- Shows a status light through the underside of a window robot, toward the glass.
- It fills a slot of 30 x 6.5 mm with 2.5 mm corners, in a wall 3 mm thick. Datum: the wall's outer face, z = 0, with z running inward.
- Inside the robot, walls stand 5 mm to each side of the slot's long centre line.
- The lamp is a 3 mm LED on loose wires, with a 3.8 mm collar. Its dome reaches 4.15 mm beyond the collar. Nothing else holds it.
- No air pressure acts across the wall here, but damp from a wet cloth is close by.
- The lamp should not be seen when it is off.
- 20,000 a year.

One piece has to close the slot, spread the light and hold the LED. Smoked polycarbonate hides the lamp when it is off and lets its light through. It is injection moulded.

The body is 29.7 x 6.2 mm, 0.15 mm clear all round, and ends flush with the outer face. A flange 1.2 mm thick and 8.7 mm wide rests on the inside of the wall. It stops the lens from falling out, gives a face for glue against damp, and still clears the walls on both sides.

Behind the face the lens is hollow, which leaves a 1.4 mm window. A round socket rises from the middle to z = 7 with a 3.1 mm bore. The LED's collar sits on its rim, so the dome stops about 1.5 mm behind the window. The bore is 0.1 mm wider than the LED and does not grip it, so a drop of glue between collar and rim keeps it from sliding back out. Parting at the flange lets both sides draw straight.

CAD program (FreeCAD, mm):

```python
"""Status lens."""

import math
import FreeCAD as App
import Part
from FreeCAD import Vector

WALL = 3
DRAFT = 1
FINE_DRAFT = 0.6
LENS_SIZE = (30, 6.5)
LENS_FLANGE = 1.1


def tan(angle):
    return math.tan(math.radians(angle))


def rounded(length, width, radius, z):
    """A rounded rectangle, centred on the z axis at height z."""
    x, y = length / 2, width / 2
    cx, cy = x - radius, y - radius
    d = radius * math.sqrt(0.5)
    return Part.Wire([
        Part.LineSegment(Vector(-cx, -y, z), Vector(cx, -y, z)).toShape(),
        Part.Arc(Vector(cx, -y, z), Vector(cx + d, -cy - d, z), Vector(x, -cy, z)).toShape(),
        Part.LineSegment(Vector(x, -cy, z), Vector(x, cy, z)).toShape(),
        Part.Arc(Vector(x, cy, z), Vector(cx + d, cy + d, z), Vector(cx, y, z)).toShape(),
        Part.LineSegment(Vector(cx, y, z), Vector(-cx, y, z)).toShape(),
        Part.Arc(Vector(-cx, y, z), Vector(-cx - d, cy + d, z), Vector(-x, cy, z)).toShape(),
        Part.LineSegment(Vector(-x, cy, z), Vector(-x, -cy, z)).toShape(),
        Part.Arc(Vector(-x, -cy, z), Vector(-cx - d, -cy - d, z), Vector(-cx, -y, z)).toShape(),
    ])


def lens_plan(grow, z):
    length, width = LENS_SIZE
    return rounded(length + 2 * grow, width + 2 * grow, 2.5 + grow, z)


def drafted(grow, root, tip, angle=DRAFT):
    """The lens plan, lying at height root, drawn out to height tip; it narrows by the draft on the way."""
    inset = abs(tip - root) * tan(angle)
    return Part.makeLoft([lens_plan(grow, root), lens_plan(grow - inset, tip)], True, True)


def peg(d, root, tip, angle=FINE_DRAFT):
    """A round boss, d across at its tip and wider toward its root."""
    length = tip - root
    return Part.makeCone(d / 2 + length * tan(angle), d / 2, length, Vector(0, 0, root))


lens = drafted(-0.15, WALL, 0)
lens = lens.fuse(drafted(LENS_FLANGE, WALL, WALL + 1.2)).removeSplitter()
lens = lens.cut(drafted(-1.5, WALL + 1.2, 1.4))
lens = lens.fuse(peg(5.4, 1, WALL + 4)).removeSplitter()  # socket for a 3 mm lamp
lens = lens.cut(Part.makeCylinder(3.1 / 2, WALL + 4 - 1.4, Vector(0, 0, 1.4)))

result = lens.removeSplitter()
Part.show(result)
```
